Two round bars tie the sides of our rover's frame together, one at the front and one at the rear. Both should be the same piece.

Each end stands in a socket. The socket floors face each other 230 mm apart, and an M3 bolt crosses each socket fore and aft, 94 mm from the middle. Sockets will be bored to suit your diameter, up to 14 mm.

The front bar also carries a bracket at its middle, 72 mm wide, for the pivot that balances the two wheel sets. Two 2.9 mm tapping screws from below, 14 mm each side of the middle, must keep it from turning. We estimate up to 120 N on it, fore and aft.

Ten a year. The workshop can saw and drill.

Half-inch tube, 12.7 × 2 mm, is a common stock size below the 14 mm limit, so I check its strength. With 120 N at the middle of the 188 mm between the end bolts, bending is 120 × 188/4 = 5.6 N m. The tube's section modulus is 157 mm³, so the stress is 36 MPa, far below what 6061-T6 bears.

It is sawn to 229 mm, which leaves 0.5 mm at each socket floor, so a slightly long cut still goes in. The end holes are 3.1 mm for the M3 bolts and run fore and aft.

The bracket's two holes run vertically. Under a fore-and-aft load they break out where the bending stress is least. They are 2.4 mm, so that the tapping screws cut their thread in the 2 mm wall. The rear tube gets these holes too and does not use them; one drilling pattern is simpler than two parts.

The model, in FreeCAD:

```python
"""Cross tube."""

import FreeCAD as App
import Part
from FreeCAD import Vector

PILOT = {2.2: 1.8, 2.9: 2.4, 3.5: 2.9}  # for tapping screws
PROFILE = 20
FRAME_W = 280
RAIL_Y = (FRAME_W - PROFILE) / 2
INNER_Y = RAIL_Y - PROFILE / 2
TUBE_D, TUBE_WALL = 12.7, 2  # half-inch tube
PIN_HOLE = 3.1
CLAMP_T = 5
CLAMP_PIN = 26
CROSS_L = 2 * (INNER_Y - CLAMP_T) - 1
FORK_PINS = (-14, 14)
X, Y, Z = Vector(1, 0, 0), Vector(0, 1, 0), Vector(0, 0, 1)

end = Vector(-CROSS_L / 2, 0, 0)
tube = Part.makeCylinder(TUBE_D / 2, CROSS_L, end, X)
tube = tube.cut(Part.makeCylinder(TUBE_D / 2 - TUBE_WALL, CROSS_L, end, X))

for side in (-1, 1):
    start = Vector(side * (INNER_Y - CLAMP_PIN), -TUBE_D, 0)
    tube = tube.cut(Part.makeCylinder(PIN_HOLE / 2, 2 * TUBE_D, start, Y))

for x in FORK_PINS:
    start = Vector(x, 0, -TUBE_D)
    tube = tube.cut(Part.makeCylinder(PILOT[2.9] / 2, 2 * TUBE_D, start, Z))

result = tube.removeSplitter()
Part.show(result)
```
